- Holds a drive tray's handle shut, and frees it when a button is pressed.
- Datum: the catch's own pivot; x rearwards, z upwards.
- Pivot: a grooved 2.0 x 14 pin, ridges 2.1 across in its middle third. It turns in two walls whose inner faces are 11.5 apart.
- Handle: a bar 9 wide, front face at x = -7.5, lower edge at z = -1.0. The hook must overlap it by 1 mm, and snap past it on closing.
- Button: a rib 1.2 wide, its end at x = -4.6, below z = -8.4. It moves rearwards by up to 2.3.
- A screw is driven from the front, below the catch at rest. The top of its head passes at z = -11.15; seated, the head lies between x = -0.8 and x = 0.7, its front edge rounded by 1.2.
- Return spring: 3.0 outside, 2.3 inside, axis at z = -8.3, seated at x = 5.9.
- A pull of 50 N on the handle must not open it.
- 5 to 45 °C; 300,000 a year.

The button pushes rearwards and the hook must drop, so the catch is a bell crank. Acetal slides well on the bar and on the button, and moulds in a simple tool parted on the middle plane.

The hook's nose is level with the pivot and 7.8 mm in front of it. A pull runs slightly below the pivot and turns the hook further in. The foot ends 10.95 mm below the pivot, as low as the screw allows, and is pushed 10.3 mm below it. Fully pressed, it dips to z = -11.6 and clears the seated head's rounded edge by over 0.3 mm. Letting go of 1 mm of overlap takes 10.3 / 7.8 = 1.3 mm of button travel.

The body is 7 mm wide. At 50 N the arm behind the hook, 1.7 mm deep, sees about 30 MPa. The hook's front slopes back, so the closing bar pushes it aside.

The hub is 4.2 mm across and 11 long, to fill the space between the walls. Its 2.0 mm bore lets only the pin's ridges grip. A tapered spigot centres the spring.

The part in CadQuery (millimetres):

```python
"""Catch, built about its pivot. The constants and the points of hook and leg are places in the tray, from which CATCH_PIVOT is taken off."""

import math

import cadquery as cq

DRAFT = 0.6
FILLET = 0.4
SCREW_HEAD = 5.7
SCREWS = ((4.3, 21.8), (6.3, -27.6))  # x and z of each head's seat
HOOK_X = -2.2
HOOK_Z = -13.6
HOOK_T = 1.3
CATCH_Y = 3.5
CATCH_PIVOT = (5.6, HOOK_Z)
HUB_D = 4.2
HUB_Y = 5.5
AXLE_D = 2  # ISO 8742: the hub's bore has the pin's size, and only the ridges grip; the pin turns in the bezel
FOOT_X, FOOT_Z = (1, 3.2), SCREWS[1][1] + SCREW_HEAD / 2 + 0.2  # the foot meets the button as near its middle as lets the screw pass
SPRING_Z = -21.9
SPIGOT_D = 1.9

px, pz = CATCH_PIVOT
hook = [(-0.2, -15), (HOOK_X, -15), (HOOK_X, HOOK_Z), (HOOK_X - 0.5, HOOK_Z), (HOOK_X - HOOK_T, HOOK_Z - 0.9), (HOOK_X - HOOK_T, -15.6), (HOOK_X - 0.6, -16.7)]
leg = [(2, -16.8), (1.6, SPRING_Z), (FOOT_X[0], FOOT_Z + 0.7), (FOOT_X[0], FOOT_Z), (FOOT_X[0] + 1.4, FOOT_Z),
       (FOOT_X[1], SPRING_Z - 1.7), (FOOT_X[1], SPRING_Z + 1.7), (4.4, -15)]
points = [(x - px, z - pz) for x, z in hook + leg + [(px, pz), (px, -11.8), (3.4, -11.8)]]
profile = (
    cq.Sketch()
    .polygon(points + points[:1])
    .vertices("<Y")
    .fillet(0.5)
    .reset()
    .vertices(cq.selectors.NearestToPointSelector((HOOK_X - px, -15 - pz, 0)))
    .fillet(FILLET)  # the hook's root
    .reset()
)

# each half is lofted from the middle to the drafted outline, which keeps the inner corners sharp
outline = profile.faces().val().outerWire()
side = outline.offset2D(-CATCH_Y * math.tan(math.radians(DRAFT)), "intersection")[0]
half = cq.Solid.makeLoft([outline, side.moved(cq.Location(cq.Vector(0, 0, CATCH_Y)))], True)
catch = cq.Workplane(obj=half).mirror("XY", union=True).rotate((0, 0, 0), (1, 0, 0), 90)

hub = cq.Workplane("XZ").circle(HUB_D / 2).extrude(HUB_Y, both=True, taper=DRAFT)
catch = catch.union(hub)

# a round core pocket in each side
pocket = (
    cq.Workplane("XZ")
    .workplane(offset=CATCH_Y)
    .center(-3.1, -1.4)
    .circle(0.8)
    .extrude(CATCH_Y - 0.7, both=True, taper=2)
)
catch = catch.cut(pocket).cut(pocket.mirror("XZ"))

# the spring's spigot
spigot = (
    cq.Workplane("YZ")
    .workplane(offset=FOOT_X[1] - px - 0.1)
    .center(0, SPRING_Z - pz)
    .circle(SPIGOT_D / 2)
    .extrude(1.3, taper=12)
)
catch = catch.union(spigot)

result = (
    catch.copyWorkplane(cq.Workplane("XZ", origin=(0, -HUB_Y, 0)))
    .cskHole(AXLE_D, AXLE_D + 0.5, 90)
)
```
